The chassis is the backbone of a foldable pocket quadcopter, made 100,000 times a year. Heights count from the table, plan positions from the body's centre, nose toward -y. Four arms turn on upright axes at x ±24.7, y ±49; their roots are 7.4 mm across with bores of 4.2 mm, 4.0 above 8.3, undersides at 3.7 and notches 0.3 mm deep, and they must stay put open, 41° (front) or 48.5° (rear) beyond square, and folded. A 20 x 72 x 8 mm cell enters from below, rests on a lid at 2.5 and needs 0.4 mm to swell, with circuit boards above it. A camera block 14.6 mm wide tilts on 3 mm trunnions at y -51.4, height 8.7. A cover of 115 x 58 mm, its ceiling at 14.5, closes the top; over each arm's axis a 3.9 mm boss with a 1.4 mm pilot hole hangs from it down to 10.1. A power button, 4.4 mm across with a 6 mm flange, works through the floor at x -5.6, y 48.8, and an optical flow sensor 7.5 mm square looks down through it at x 4.5, y 49.4. A sideways push of 10 N at a motor, 26.2 mm along an arm, must not break anything.

Pivots, stops and springs can all be moulded into one ABS piece, which saves loose hinge parts at 100,000 a year. A spine 23.2 mm wide bridges the cell. Its bay is 21.2 x 73 mm and ends at 11.1, which leaves 0.6 mm over the cell, and a 0.9 mm deck above it carries the boards.

Each post is 4.1 mm at its foot and tapers, so it stays under the arm's bore. It is hollow, so a screw from the belly can tie its top to the cover and hold it at both ends. Beside it a finger 10.9 mm long presses a 45° tooth into the arm's notches. It tapers from 1.6 to 1.1 mm so that it bends evenly.

The open arm butts on the end wall from 1.3 mm from its axis out to the wall's rounded corner, at 3.3 mm in front and 3.8 mm at the rear. In front, where the lever is shorter, 10 N at the motor becomes 10 x 26.2 / 2.3 = 114 N, so the wall meets the arm with its whole thickness.

The part in build123d (millimetres):

```python
"""Chassis."""

from functools import cache
from math import atan2, cos, degrees, radians, sin, sqrt, tan
from build123d import *

DRAFT = 0.6  # degrees, on walls along the pull
SHUT_OFF = 4  # degrees, where the two halves of a mould meet on a slope
WALL = 1.0
PLAY = 0.15  # each side of a moulded piece that moves or drops in
LENGTH, WIDTH, CORNER = 115, 58, 10.5
BELLY, LIP, TOP = 1.5, 3.5, 15.5
CEILING = TOP - WALL
NOTCH_X = 7.5
END_SCREW_X, END_SCREW_Z = 16.2, 8.7
FLOOR = BELLY + WALL
SKIRT_GAP, SIDE_WALL = 0.1, 1.2
SPINE_X = 11.6
SHOULDER_X = 17.9  # the wall beside each arm root
WAIST = [(SPINE_X, 35.5), (SHOULDER_X, 42), (SHOULDER_X, 54.4)]  # the wall from the spine to each end
WING = [(SPINE_X, 35.5), (14.5, 37), (35, 40)]  # the edge of the floor under each arm root
WING_FLOOR = 2.7
DECK_LOW, DECK_TOP, DECK_Y = 11.1, 12, 37.3
BAY_X, BAY_Y, BAY_MOUTH_X = 10.6, 36.5, 8.5
HATCH_FRONT, HATCH_REAR = -42, 43
NOSE_WALL_X, NOSE_WALL_Y = 8.1, -44.75
RIBBON_SLOT, RIBBON_SILL = 8, 7.7
LEAD_NOTCH, LEAD_NOTCH_Y, LEAD_SILL = 2.2, 46.5, 6.1
END_BOSS = (3, 4.2, 10.3)  # wide, deep, top
BOARD_VENT, BOARD_VENT_PITCH, BOARD_VENT_Y = 5, 8, 22
ROOT_X, ROOT_Y = 24.7, 49
SWEEP_FRONT, SWEEP_REAR = 41, 48.5  # open, from square to the body
STOWED = 94  # folded, from square to the body
POST_D, POST_TOP, POST_DRAFT, POST_BORE, THRUST_D = 4.1, 10.1, 1, 1.9, 5.4
ARM_END_PLAY = 0.1
DETENT_AT, DETENT_LIFT = 198, 0.3  # where the finger bears on the hub; the notches' depth
ARM_PRELOAD = 0.4
TOOTH_R, TOOTH_HALF, TOOTH_L = 0.4, 0.85, 2.1
FINGER_X, FINGER_T, FINGER_TIP_T = 20.3, 1.6, 1.1  # the face toward the hub; thick at the root and at the tip
FINGER_ROOT, FINGER_TIP, FINGER_TOP, FINGER_SLOT, FINGER_WINDOW_X = 40.2, 51.1, 5.9, 0.8, 22.3
STOP_RIB_T, STOP_RIB_TOP = 1.5, 8.5  # the folded arm's stop, and the finger's root
OPEN_STOP = (1.3, 4.5)  # the end wall butts on the open arm from here along it, as far out as the cover leaves room
ARM_HALF = 3.7
ARM_LOW = 3.7
ARM_WALL = 1.25
FLARE_FROM, FLARE_TO = 11, 15.6
HEAD_HALF = 6.3
POD_U, POD_V = 26.2, HEAD_HALF - ARM_HALF  # the motor's axis
CHANNEL_FROM = 3
TILT_Y = -51.4
TILT_Z = 8.7
PIVOT_D, PIVOT_OUT = 3, 9.2
BOARD_T, BOARD_TOP = 0.8, DECK_TOP + 0.8
FLIGHT_SCREW, FLIGHT_PEGS = (11.5, 52.6), [(-7.6, 19), (7.6, 23)]
WIFI_PEGS = [(-6.2, -8), (6.2, -21.8)]
PEG_D = 1.2
BOSS_D = 3.1
BUTTON_AT, BUTTON_D, BUTTON_FLANGE, BUTTON_GUIDE_TOP = (-5.6, 48.8), 4.4, 6, 5.3
FLOW_AT = (4.5, 49.4)
FLOW = 7.5
FLOW_LENS_D = 4
NAIL_NOTCH = (5, 2.6)
LID_SIDE_Y, LID_SIDE_TOP, LID_SEAT = 32, 5.4, 0.1  # the lid's side walls, and the gap to the spine's walls, on which they bear
SCREW_L = 4
SCREW_PILOT = 1.1
ROOT_SCREW_HEAD = 3.1
CORNERS = {"front left": (-1, -1, -52, (-1, -2)), "front right": (1, -1, -123, (-1, 6)),
           "rear left": (-1, 1, -130, (0, -2)), "rear right": (1, 1, -54, (-6, 4))}
ON_BASE = (Align.CENTER, Align.CENTER, Align.MIN)
HANGING = (Align.CENTER, Align.CENTER, Align.MAX)
SLOPE = tan(radians(DRAFT))


def hand(corner):
    """+1 on the diagonal whose rotors turn clockwise, -1 on the other."""
    side, end = CORNERS[corner][:2]
    return -side * end


def sweep_of(corner):
    return SWEEP_FRONT if CORNERS[corner][1] < 0 else SWEEP_REAR


def root_at(corner, angle):
    """The frame at an arm's post, turned from square to the body toward the middle of the side."""
    side, end = CORNERS[corner][:2]
    return Location((side * ROOT_X, end * ROOT_Y, 0), (0, 0, degrees(atan2(-end * sin(radians(angle)), side * cos(radians(angle))))))


def arm_at(corner):
    return root_at(corner, -sweep_of(corner))


def end_screw_planes():
    """On the front skirt at its two screws, z pointing out."""
    y = LENGTH / 2 - (END_SCREW_Z - LIP) * SLOPE
    return [Plane((side * END_SCREW_X, -y, END_SCREW_Z), x_dir=(1, 0, 0), z_dir=(0, -1, 0)) for side in (-1, 1)]


def roots(z):
    return [(side * ROOT_X, end * ROOT_Y, z) for side, end, *_ in CORNERS.values()]


def detent_tooth():
    """Tooth and notch of every detent: flanks of 45 degrees, the tip on the origin and pointing to -x."""
    apex = -TOOTH_R * (sqrt(2) - 1)
    with BuildSketch() as tooth:
        Polygon((apex, 0), (apex + TOOTH_HALF, -TOOTH_HALF), (TOOTH_L, -TOOTH_HALF), (TOOTH_L, TOOTH_HALF), (apex + TOOTH_HALF, TOOTH_HALF), align=None)
        fillet(tooth.vertices().sort_by(Axis.X)[0], TOOTH_R)
    return tooth.sketch


def root_notch_at(angle):
    """A notch of an arm's hub, turned so that it lies square to the finger that drops into it."""
    return Rot(0, 0, angle) * Pos(ARM_HALF - DETENT_LIFT, 0) * Rot(0, 0, 180 - DETENT_AT)


def body_outline(inset=0.0):
    with BuildSketch() as outline:
        RectangleRounded(WIDTH - 2 * inset, LENGTH - 2 * inset, CORNER - inset)
    return outline.sketch


def four_ways(points):
    """A closed outline from its part in the first quadrant, listed with y rising."""
    right = [(x, -y) for x, y in reversed(points)] + points
    return right + [(-x, -y) for x, y in right]


def waist_outline():
    """The walls from above. Behind each skirt they run on round the corners, and butt on the open arms with their whole thickness."""
    ends = []
    for corner in ("front right", "rear right"):
        stop = [(arm_at(corner) * Pos(u, -hand(corner) * ARM_HALF)).position for u in OPEN_STOP]
        ends.append(WAIST + [(p.X, abs(p.Y)) for p in stop] + [(stop[-1].X, LENGTH)])
    right = [(x, -y) for x, y in reversed(ends[0])] + ends[1]
    with BuildSketch() as outline:
        Polygon(*right, *[(-x, y) for x, y in reversed(right)], align=None)
        add(body_outline(WALL + SKIRT_GAP), mode=Mode.INTERSECT)
    return outline.sketch


def floor_outline():
    with BuildSketch() as outline:
        Polygon(*four_ways(WING + [(WING[-1][0], LENGTH)]), align=None)
        add(body_outline(), mode=Mode.INTERSECT)
        fillet([v for v in outline.vertices() if abs(v.X) > WIDTH / 2 - 0.01 and abs(v.Y) < WING[-1][1]], 3)
    return outline.sketch


@cache
def corner_fittings():
    """What stands round the front right post, as (finger and stop rib, their window in the floor)."""
    back, tooth_at = FINGER_X - FINGER_T, root_at("front right", 0) * root_notch_at(DETENT_AT) * Pos(-ARM_PRELOAD, 0)
    with BuildPart() as window:
        with BuildSketch(Plane.XY.offset(BELLY)):
            with Locations((back - FINGER_SLOT + 0.1, -FINGER_ROOT)):
                RectangleRounded(FINGER_WINDOW_X - back + FINGER_SLOT - 0.1, FINGER_TIP + FINGER_SLOT - FINGER_ROOT, 0.5, align=(Align.MIN, Align.MAX))
        extrude(amount=ARM_LOW - BELLY)
    with BuildPart() as fittings:
        with BuildSketch(Plane.XY.offset(BELLY)) as finger:  # tapered, so that it bends evenly
            flare = [(back - 0.4, 0.5 - FINGER_ROOT), (back - 0.4, -FINGER_ROOT), (back, -FINGER_ROOT - 0.8)]
            Polygon(*flare, (FINGER_X - FINGER_TIP_T, -FINGER_TIP), (FINGER_X, -FINGER_TIP), (FINGER_X, 0.5 - FINGER_ROOT), align=None)
            fillet(finger.vertices().sort_by_distance((*flare[-1], BELLY))[0], 2)
        extrude(amount=FINGER_TOP - BELLY, taper=DRAFT)
        with BuildSketch(Plane.XY.offset(BELLY)):
            with Locations(tooth_at):
                add(detent_tooth())
        extrude(amount=FINGER_TOP - BELLY, taper=DRAFT)
        with BuildSketch(Plane(tooth_at * Plane.XZ.location)):  # a lead-in, on which the hub pushes the tooth aside as it is set on its post
            lead_in = ARM_PRELOAD + DETENT_LIFT
            Polygon((0, FINGER_TOP - 1.3 * lead_in), (lead_in, FINGER_TOP), (0, FINGER_TOP), align=None)
        extrude(amount=TOOTH_HALF, both=True, mode=Mode.SUBTRACT)
        with BuildSketch(Plane.XY.offset(WING_FLOOR)):
            with Locations((WING[1][0] + 0.1, -FINGER_ROOT)):
                Rectangle(2 * ARM_HALF, STOP_RIB_T, align=Align.MIN)
            with Locations(root_at("front right", STOWED)):
                add(arm_plan(), mode=Mode.SUBTRACT)
        extrude(amount=STOP_RIB_TOP - WING_FLOOR, taper=DRAFT)
    return fittings.part, window.part


def at_all_corners(shape):
    right = [shape, shape.mirror(Plane.XZ)]
    return right + [half.mirror(Plane.YZ) for half in right]


def spine_profile():
    """The block that holds the battery bay, seen from the side."""
    foot = DECK_Y + (DECK_TOP - FLOOR) * tan(radians(SHUT_OFF))
    with BuildSketch(Plane.YZ) as profile:
        Polygon((-foot, FLOOR), (foot, FLOOR), (DECK_Y, DECK_TOP), (-DECK_Y, DECK_TOP), align=None)
    return profile.sketch


@cache
def battery_bay():
    with BuildPart() as bay:
        with BuildSketch(Plane.XY.offset(FLOOR)):
            Rectangle(2 * BAY_X, 2 * BAY_Y)
            Rectangle(2 * BAY_MOUTH_X, 2 * BAY_Y + 8)
        extrude(amount=DECK_LOW - FLOOR, taper=DRAFT)
        extrude(spine_profile(), amount=WIDTH, both=True, mode=Mode.INTERSECT)
    return bay.part


@cache
def lid_notch():
    """The foot of the spine's walls gives way to the lid's side walls."""
    with BuildPart() as notch:
        with BuildSketch(Plane.XY.offset(BELLY)):
            Rectangle(2 * SPINE_X + 2, 2 * (LID_SIDE_Y + PLAY))
        extrude(amount=LID_SIDE_TOP + LID_SEAT - BELLY, taper=DRAFT)
    return notch.part


@cache
def chassis_room():
    """The inside, open to the top: a compartment at each end and the trough over the deck."""
    with BuildPart() as room:
        with BuildSketch(Plane.XY.offset(FLOOR)):
            Polygon(*four_ways(WAIST[:2] + [(SHOULDER_X, LENGTH / 2 - WALL - SKIRT_GAP)]), align=None)
            offset(amount=-SIDE_WALL, kind=Kind.INTERSECTION)
            with Locations((0, NOSE_WALL_Y + SIDE_WALL)):
                Rectangle(2 * (NOSE_WALL_X + SIDE_WALL), 20, align=(Align.CENTER, Align.MAX), mode=Mode.SUBTRACT)
        extrude(amount=CEILING - FLOOR, taper=-DRAFT)
        extrude(spine_profile(), amount=WIDTH, both=True, mode=Mode.SUBTRACT)
    return room.part


def root_screw_holes():
    """Up through each post, countersunk in the belly."""
    rim, neck = ROOT_SCREW_HEAD / 2 + 0.15, POST_BORE / 2 + (POST_TOP - BELLY) * tan(radians(POST_DRAFT))
    with BuildPart() as hole:
        with BuildSketch(Plane.XZ):
            Polygon((0, BELLY), (rim, BELLY), (neck, BELLY + rim - neck), (POST_BORE / 2, POST_TOP), (0, POST_TOP), align=None)
        revolve(axis=Axis.Z)
    return [Pos(at) * hole.part for at in roots(0)]


@cache
def make_chassis():
    fittings, window = corner_fittings()
    with BuildPart() as chassis:
        with BuildSketch(Plane.XY.offset(BELLY)):
            add(floor_outline())
            with Locations((0, NOSE_WALL_Y)):  # the lip rounds into the nose bay too
                Rectangle(2 * NOTCH_X, 20, align=(Align.CENTER, Align.MAX), mode=Mode.SUBTRACT)
        extrude(amount=LIP - BELLY)
        fillet(chassis.edges().group_by(Axis.Z)[0], FLOOR - BELLY)
        with BuildSketch(Plane.XY.offset(LIP)):
            add(waist_outline())
        extrude(amount=CEILING - LIP, taper=DRAFT)
        with BuildSketch(Plane.XY.offset(LIP)):  # the wings are cored out to an even wall, but not at the finger's root, nor between post and stop
            add(floor_outline())
            offset(amount=-SIDE_WALL, kind=Kind.INTERSECTION)
            add(waist_outline(), mode=Mode.SUBTRACT)
            Rectangle(WIDTH, 2 * FINGER_ROOT, mode=Mode.SUBTRACT)
            Rectangle(WIDTH, 2 * (ROOT_Y - 1), mode=Mode.INTERSECT)
        extrude(amount=WING_FLOOR - LIP, mode=Mode.SUBTRACT)
        add(chassis_room(), mode=Mode.SUBTRACT)
        add(battery_bay(), mode=Mode.SUBTRACT)
        add(lid_notch(), mode=Mode.SUBTRACT)
        with BuildSketch(Plane.XY.offset(BELLY)):  # hatch with its nail notch, button hole, flow sensor's window
            with Locations((0, HATCH_FRONT)):
                RectangleRounded(2 * BAY_X, HATCH_REAR - HATCH_FRONT, 0.6, align=(Align.CENTER, Align.MIN))
                RectangleRounded(*NAIL_NOTCH, 0.8)
            with Locations(BUTTON_AT):
                Circle(BUTTON_D / 2 + PLAY)
            with Locations(FLOW_AT):
                Circle(FLOW_LENS_D / 2 + 0.3)
        extrude(amount=FLOOR - BELLY, mode=Mode.SUBTRACT)

        # Nose bay: open below, with a slot for each trunnion and one for the ribbon
        with BuildSketch(Plane.XY.offset(LIP)):
            with Locations((0, NOSE_WALL_Y)):
                Rectangle(2 * (NOSE_WALL_X - (TILT_Z - LIP) * SLOPE), 20, align=(Align.CENTER, Align.MAX))
        extrude(amount=CEILING - LIP, taper=-DRAFT, mode=Mode.SUBTRACT)
        seat = PIVOT_D / 2 + 0.1
        with BuildSketch(Plane.YZ):
            with BuildLine():
                mouth = seat + (CEILING - TILT_Z) * SLOPE
                Polyline((TILT_Y + seat, TILT_Z), (TILT_Y + mouth, CEILING), (TILT_Y - mouth, CEILING), (TILT_Y - seat, TILT_Z))
                ThreePointArc((TILT_Y - seat, TILT_Z), (TILT_Y, TILT_Z - seat), (TILT_Y + seat, TILT_Z))
            make_face()
        extrude(amount=PIVOT_OUT + 1, both=True, mode=Mode.SUBTRACT)
        with BuildSketch(Plane.XY.offset(RIBBON_SILL)):
            with Locations((0, NOSE_WALL_Y)):
                Rectangle(RIBBON_SLOT, 4)
        extrude(amount=CEILING - RIBBON_SILL, taper=-DRAFT, mode=Mode.SUBTRACT)

        # Arm roots: post on a thrust ring, detent finger, stop rib, notch for the motor leads
        with Locations(*roots(WING_FLOOR)):
            Cylinder(THRUST_D / 2, ARM_LOW - ARM_END_PLAY - WING_FLOOR, align=ON_BASE)
        with Locations(*roots(ARM_LOW - ARM_END_PLAY)):
            height = POST_TOP - ARM_LOW + ARM_END_PLAY
            Cone(POST_D / 2, POST_D / 2 - height * tan(radians(POST_DRAFT)), height, align=ON_BASE)
        chamfer(chassis.edges().filter_by(GeomType.CIRCLE).filter_by_position(Axis.Z, POST_TOP - 0.01, POST_TOP + 0.01), 0.3)
        add(root_screw_holes(), mode=Mode.SUBTRACT)
        add(at_all_corners(window), mode=Mode.SUBTRACT)
        add(at_all_corners(fittings))
        with BuildSketch(Plane.XY.offset(LEAD_SILL)):
            with GridLocations(2 * SHOULDER_X - SIDE_WALL, 2 * LEAD_NOTCH_Y, 2, 2):
                Rectangle(2 * SIDE_WALL, LEAD_NOTCH)
        extrude(amount=CEILING - LEAD_SILL, taper=-DRAFT, mode=Mode.SUBTRACT)

        with BuildSketch(Plane.XY.offset(BOARD_TOP)):  # vents from the boards into the side bays
            with GridLocations(2 * SPINE_X - SIDE_WALL, 2 * BOARD_VENT_Y, 2, 2):
                with GridLocations(0, BOARD_VENT_PITCH, 1, 3):
                    Rectangle(2 * SIDE_WALL, BOARD_VENT)
        extrude(amount=CEILING - BOARD_TOP, taper=-DRAFT, mode=Mode.SUBTRACT)

        # Bosses for the cover's front screws
        wall_y = LENGTH / 2 - WALL - SKIRT_GAP - SIDE_WALL / 2
        with BuildSketch(Plane.XY.offset(FLOOR)):
            with Locations(*[(side * END_SCREW_X, END_BOSS[1] / 2 - wall_y) for side in (-1, 1)]):
                Rectangle(*END_BOSS[:2])
        extrude(amount=END_BOSS[2] - FLOOR, taper=DRAFT)
        with Locations(*end_screw_planes()):
            Cylinder(SCREW_PILOT / 2, SCREW_L + 0.8, align=HANGING, mode=Mode.SUBTRACT)

        # Seats of the boards, the button and the flow sensor
        board_screws = [(side * FLIGHT_SCREW[0], FLIGHT_SCREW[1]) for side in (-1, 1)]
        with BuildSketch(Plane.XY.offset(FLOOR)):
            with Locations(*board_screws):
                Circle(BOSS_D / 2 + 0.1)
                Rectangle(WALL + 0.2, wall_y - FLIGHT_SCREW[1], align=(Align.CENTER, Align.MIN))
        extrude(amount=DECK_TOP - FLOOR, taper=DRAFT)
        with Locations(*[(x, y, DECK_TOP) for x, y in board_screws]):
            Cylinder(SCREW_PILOT / 2, SCREW_L + 0.4, align=HANGING, mode=Mode.SUBTRACT)
        with Locations(*[(x, y, DECK_TOP) for x, y in FLIGHT_PEGS + WIFI_PEGS]):
            Cone(PEG_D / 2, PEG_D / 2 - 0.05, BOARD_T, align=ON_BASE)
        with BuildSketch(Plane.XY.offset(FLOOR)):
            with Locations(BUTTON_AT):
                Circle(BUTTON_FLANGE / 2 + PLAY + WALL)
                Circle(BUTTON_FLANGE / 2 + PLAY, mode=Mode.SUBTRACT)
        extrude(amount=BUTTON_GUIDE_TOP - FLOOR)
        with BuildSketch(Plane.XY.offset(FLOOR)):
            with Locations(FLOW_AT):
                with PolarLocations(FLOW / 2 + PLAY + WALL / 2, 4):
                    Rectangle(WALL, 3)
        extrude(amount=1.4)
    return chassis.part


def arm_plan(inset=0.0):
    """The arm from above: a straight outer side, and an inner one that flares out to the head."""
    half, inner, shift, far = ARM_HALF - inset, POD_V + HEAD_HALF - inset, 0.45 * inset, POD_U + HEAD_HALF
    start = CHANNEL_FROM + inset - ARM_WALL if inset else 0
    with BuildSketch() as plan:
        with BuildLine():
            Polyline((start, -half), (far, -half), (far, inner), (FLARE_TO + shift, inner), (FLARE_FROM + shift, half), (start, half))
            if inset:
                Line((start, half), (start, -half))
            else:
                ThreePointArc((0, half), (-half, 0), (0, -half))
        make_face()
        fillet(plan.vertices().filter_by_position(Axis.X, FLARE_FROM - 0.1, FLARE_FROM + 1), 5 + inset)
        fillet(plan.vertices().filter_by_position(Axis.X, FLARE_TO - 0.1, FLARE_TO + 1), 3 - inset)
    return plan.sketch


result = make_chassis()
```
